Our slurry pump has an open impeller, 200 across, and needs a floor for its vanes to run over, with the suction inlet in it. Sand scours this face, so it must last and be replaceable. Heights are from the casing's foot face, upward. The casing has a 204 bore and M8 threads on a 222 circle at 0 and 180°, and at 50, 90, 130, 230, 270 and 310°. The vanes' lower edges sweep at 23. Below, the pump stands on a deck with a 110 opening; the six bolts come up through deck and floor, and the other two threads are there to hold the floor before the pump is mounted, with M8 cap screws whose heads enter two 13.5 holes in the 9.5 thick deck. Pressure inside reaches 3 bar, and 80 m³/h comes in. 40 a year.

Only one face wears, so I turn the plate from 42CrMo4, induction-harden that face and grind it; the rest stays tough and can be drilled.

A 203.8 spigot rises 22 into the casing, which leaves 1 mm under the vanes. A groove round it holds a 199 × 3 O-ring. Below is a flange, 238 in diameter and 8 thick, with eight 9 mm holes, clamped between foot and deck. At 3 bar the plate is pushed down with about 0.3 × 26,300 mm² = 7.9 kN, 1.3 kN for each of the six deck bolts.

The inlet narrows from 110, flush with the deck's opening, to 90 at the face. 80 m³/h enters there at 3.5 m/s, fast enough to carry sand, while the hard face keeps its width under the vanes.

The part in FreeCAD (millimetres):

```python
"""Wear plate, Z upward; the casing's foot face is at z = -132."""

import math

import FreeCAD as App
import Part
from FreeCAD import Vector

CLEAR = {6: 6.6, 8: 9, 10: 11, 12: 13.5, 16: 17.5}
DECK_W = -140
CASING_FOOT = DECK_W + 8
ROOM_LOW = -110
INLET_D = 90
WEAR_PILOT, WEAR_R, WEAR_BOLT_R, WEAR_BOLT_ANGLES = 204, 119, 111, (50, 90, 130, 230, 270, 310)
WEAR_RING = 199


def toward(angle, length=1.0):
    return Vector(math.cos(math.radians(angle)), math.sin(math.radians(angle)), 0) * length


def ring_of(diameter, count, start=0):
    return [toward(start + k * 360 / count, diameter / 2) for k in range(count)]


def half_section(*corners):
    """A face to revolve about Z through corners (diameter, z) or (diameter, z, chamfer)."""
    p, points = [Vector(c[0] / 2, 0, c[1]) for c in corners], []
    for k, corner in enumerate(corners):
        if len(corner) > 2:
            for j in (k - 1, (k + 1) % len(p)):
                points.append(p[k] + (p[j] - p[k]).normalize() * corner[2])
        else:
            points.append(p[k])
    return Part.Face(Part.makePolygon(points + [points[0]]))


def wear_bolts():
    return [toward(a, WEAR_BOLT_R) for a in WEAR_BOLT_ANGLES]


def wear_screws():
    """They hold the wear plate on the casing, and their heads locate the pump on its deck."""
    return ring_of(2 * WEAR_BOLT_R, 2)


WEAR_GROOVE = CASING_FOOT + 8


def groove(d, bore, z):
    """Corners of a seat for a 3 mm O-ring in a spigot, squeezed by a fifth."""
    return [(d, z - 2), (bore + 0.2, z - 2), (bore + 0.2, z + 2), (d, z + 2)]


pilot = WEAR_PILOT - 0.2
profile = half_section(
    (INLET_D + 20, DECK_W),
    (2 * WEAR_R, DECK_W, 1),
    (2 * WEAR_R, CASING_FOOT),
    (pilot, CASING_FOOT),
    *groove(pilot, WEAR_RING, WEAR_GROOVE),
    (pilot, ROOM_LOW, 1),
    (INLET_D, ROOM_LOW, 1),
    (INLET_D, ROOM_LOW - 10),
)
plate = profile.revolve(Vector(0, 0, 0), Vector(0, 0, 1), 360)
holes = [Part.makeCylinder(CLEAR[8] / 2, 10, p + Vector(0, 0, DECK_W)) for p in wear_bolts() + wear_screws()]
plate = plate.cut(holes)

result = plate
Part.show(result)
```
